A carriage runs along a rectangular steel beam on a size 25 profile guide, fixed to the beam's upright front face. The tube is only straight to 2 mm, so the guide needs a true seat. Two of these parts, end to end, make up the run, each 1,680 mm long. Twenty a year.

Datum is the guide's centreline.

- Guide: 23 mm wide. Its M6 screws stand every 60 mm, the first 30 mm from the part's end, and reach 7 mm below the guide's foot.
- Runner blocks pass 5.5 mm above the guide's foot.
- Beam: 12 mm wall. Its flat face begins 21 mm below the centreline; end stops begin 26.5 mm above it.

The blocks push or pull with up to 1.5 kN, and the guide must not creep downward. Bellows keep most dust out.

The seat can only be true if it is cut after welding, so this is a bar that is welded on first and then milled and ground. Stock of 5 mm covers the beam's 2 mm of bow and the weld's pull.

S235 suits the weld. The finished pad is 40 mm wide, which keeps its lower edge on the beam's flat, and 10 mm thick under the guide. That holds the 7 mm of screw with thread to spare. Each pad has 28 M6 threads, tapped through.

A shoulder, 8.5 mm wide and 3 mm high, stays along the lower edge. The guide rests on it and is aligned by it. The runner blocks pass 2.5 mm above the shoulder. The other side is left open, so the guide can be pressed down against the shoulder before its screws are tightened.

CAD program (OpenSCAD, mm):

```openscad
// Front pad, drawn lying on its back: the origin is on the guide's centreline,
// at its foot, half-way along the pad; +y is up the beam's face and +z away from it.

$fn = 96;

LEDGE = 3;
GUIDE_W = 23;  // size 25
GUIDE_PITCH = 60;
PAD_L = 1680;
PAD_T = 10;
FRONT_PAD_W = 40;
HOLE_D = 6;
eps = 0.01;

function row(count, pitch, middle = 0) =
    [for (k = [0 : count - 1]) middle + (k - (count - 1) / 2) * pitch];

FRONT_SEAT = [-GUIDE_W / 2, FRONT_PAD_W / 2];

// A bar with a sunk seat; the guide lies against the land that is left.
module seated_pad(width, seat) {
    difference() {
        translate([-PAD_L / 2, -width / 2, -PAD_T])
            cube([PAD_L, width, PAD_T + LEDGE]);
        translate([-PAD_L / 2 - eps, seat[0], 0])
            cube([PAD_L + 2 * eps, seat[1] - seat[0] + eps, LEDGE + eps]);
    }
}

difference() {
    seated_pad(FRONT_PAD_W, FRONT_SEAT);
    for (x = row(floor(PAD_L / GUIDE_PITCH), GUIDE_PITCH))
        translate([x, 0, -PAD_T - eps])
            cylinder(d = HOLE_D, h = PAD_T + 2 * eps);
}
```
